On top of a glowing touch robot sits the spot that gets patted most. Please design its electrode, 3,000 a year.

The datum is the middle of the carrier's crown, a level flat 41 mm across in clear plastic. The silicone skin lies directly on the electrode, 3 to 5 mm thick there and flat inside, made for a layer 0.2 mm thick. A fingertip should still be felt through it, and light from below should pass.

A slot through the crown, 5.3 mm wide, runs from 12.1 to 19.9 mm out along −y. The lead comes up there with a crimp tag, which grips the last 3 mm of a tail 3 mm wide ending 16 mm out. Nothing else may cover the slot. At the centre is a 7 mm hole, and 15 mm out from it are three of 4.2 mm, at 90°, 210° and 330° from +x; the electrode may span them all, or end over them. Hands press on it with up to 200 N through the skin.

Everything here is flat, so a flat cut piece will do: PET 0.2 mm thick with a clear conductive coat and an adhesive back, cut on a steel-rule die.

Through 5 mm of silicone a fingertip of 1 cm² couples only about 0.5 pF, so the film should fill the crown. I make it a 40 mm disc, which leaves 0.5 mm to the edge of the flat.

The slot must stay open, so the disc is cut off straight at 9 mm from the middle, 3.1 mm short of it. That still leaves almost 10 cm² of electrode. From the straight edge a tongue 3 mm wide and 7 mm long reaches out over the slot to 16 mm, where the tag grips it.

CAD program (CadQuery, mm):

```python
"""Crown touch film."""

import math

import cadquery as cq

FILM_T = 0.2
CROWN_FILM_D, CROWN_FILM_FLAT = 40, 9
TONGUE_L, TONGUE_W = 7, 3  # the tongue reaches over the slot in the crown

half_flat = math.sqrt((CROWN_FILM_D / 2) ** 2 - CROWN_FILM_FLAT**2)

film = (
    cq.Workplane("XY")
    .moveTo(half_flat, -CROWN_FILM_FLAT)
    .threePointArc((0, CROWN_FILM_D / 2), (-half_flat, -CROWN_FILM_FLAT))
    .lineTo(-TONGUE_W / 2, -CROWN_FILM_FLAT)
    .line(0, -TONGUE_L)
    .line(TONGUE_W, 0)
    .line(0, TONGUE_L)
    .close()
    .extrude(FILM_T)
)

result = film
```
